The front of a bag sealer's jaw needs a piece that clamps a non-stick cloth and carries the handle, in full view of the user. The jaw is a steel bar 309 mm long, 6.35 mm thick and 36 mm high, its long edges rounded to 1.2 mm. The cloth, 0.13 mm thick and 307 mm long, wraps its lower edge and reaches 21 mm up the front.

From the bar's middle and lower edge, two M4 screws cross the bar 80 mm each side at height 26.5. Loosening them must free the cloth downwards. The handle is a bought pull, 135 mm long, with screw centres at 96 mm; its 2.9 mm screws have 5.5 mm heads and come from below, into recesses in the bar's top. It is pressed or pulled with 60 N. In use the jaw sinks up to 4 mm into a soft pad. The shop builds 2,000 machines a year, with one of these in each.

An L-shaped sheet does both jobs: its wall clamps the cloth and its top carries the handle. The top lies on the bar's upper edge, so a press goes straight into the bar and not through the clamp screws.

I use bright 430 stainless, 1.21 mm, bought with a protective film on. It needs no coating, which cloth and heat would wear. It is laser cut and bent once at 1.25 mm inside radius.

The wall runs the bar's full 309 mm, so the cloth is held to its ends. It stops 8 mm above the lower edge: 13 mm of cloth is gripped, and the edge stays 4 mm above the pad's surface with the jaw fully sunk. Its lower corners are rounded to 1.5 mm.

The handle's holes are 3.2 mm and sit 0.7 mm behind the bar's centreline, where the screw heads just clear the bend. So close to a bend, holes would distort, and they are drilled after it.

The model, in OpenSCAD:

```openscad
// Cover.

$fn = 96;

CLOTH_T = 0.13;
BAR_LENGTH = 309;
BAR_T = 6.35;
BAR_HEIGHT = 36;
// sheet and rounded corners
COVER_T = 1.21;
COVER_R = 1.25;
COVER_BOTTOM = 8;
COVER_CORNER = 1.5;
CLAMP_SCREW_X = [-80, 80];
CLAMP_SCREW_Z = 26.5;
M3_CLOSE = 3.2;
M4_CLEAR = 4.5;
// cabinet handle centres of 96, the heads clear of the cover's bend
HANDLE_SCREW_X = [-48, 48];
HANDLE_Y = 0.7;

CLAMP_Y = BAR_T / 2 + CLOTH_T;

y = CLAMP_Y + COVER_T;
z = BAR_HEIGHT + COVER_T;

eps = 0.01;

function arc(centre, r, from, to, steps = $fn / 4) =
    [for (i = [0:steps])
        let (a = from + (to - from) * i / steps)
        centre + r * [cos(a), sin(a)]];

module clamp_holes() {
    for (x = CLAMP_SCREW_X)
        translate([x, 0, CLAMP_SCREW_Z])
            rotate([90, 0, 0])
                cylinder(d = M4_CLEAR, h = 2 * BAR_T, center = true);
}

module handle_holes() {
    for (x = HANDLE_SCREW_X)
        translate([x, HANDLE_Y, BAR_HEIGHT + COVER_T / 2])
            cylinder(d = M3_CLOSE, h = 2 * COVER_T, center = true);
}

// bent sheet, seen along the bar
module profile() {
    bend = [-CLAMP_Y + COVER_R, BAR_HEIGHT - COVER_R];
    polygon(concat(
        [[-y, COVER_BOTTOM]],
        arc(bend, COVER_R + COVER_T, 180, 90),
        [[y, z], [y, BAR_HEIGHT]],
        arc(bend, COVER_R, 90, 180),
        [[-CLAMP_Y, COVER_BOTTOM]]
    ));
}

// waste outside the rounded bottom corners
module corners() {
    for (side = [0, 1])
        mirror([side, 0, 0])
            translate([BAR_LENGTH / 2 - COVER_CORNER, 0, COVER_BOTTOM + COVER_CORNER])
                rotate([90, 0, 0])
                    linear_extrude(2 * y + 2 * eps, center = true)
                        difference() {
                            translate([0, -COVER_CORNER - eps])
                                square(COVER_CORNER + eps);
                            circle(COVER_CORNER);
                        }
}

module cover() {
    difference() {
        rotate([90, 0, 90])
            linear_extrude(BAR_LENGTH, center = true)
                profile();
        corners();
        clamp_holes();
        handle_holes();
    }
}

cover();
```
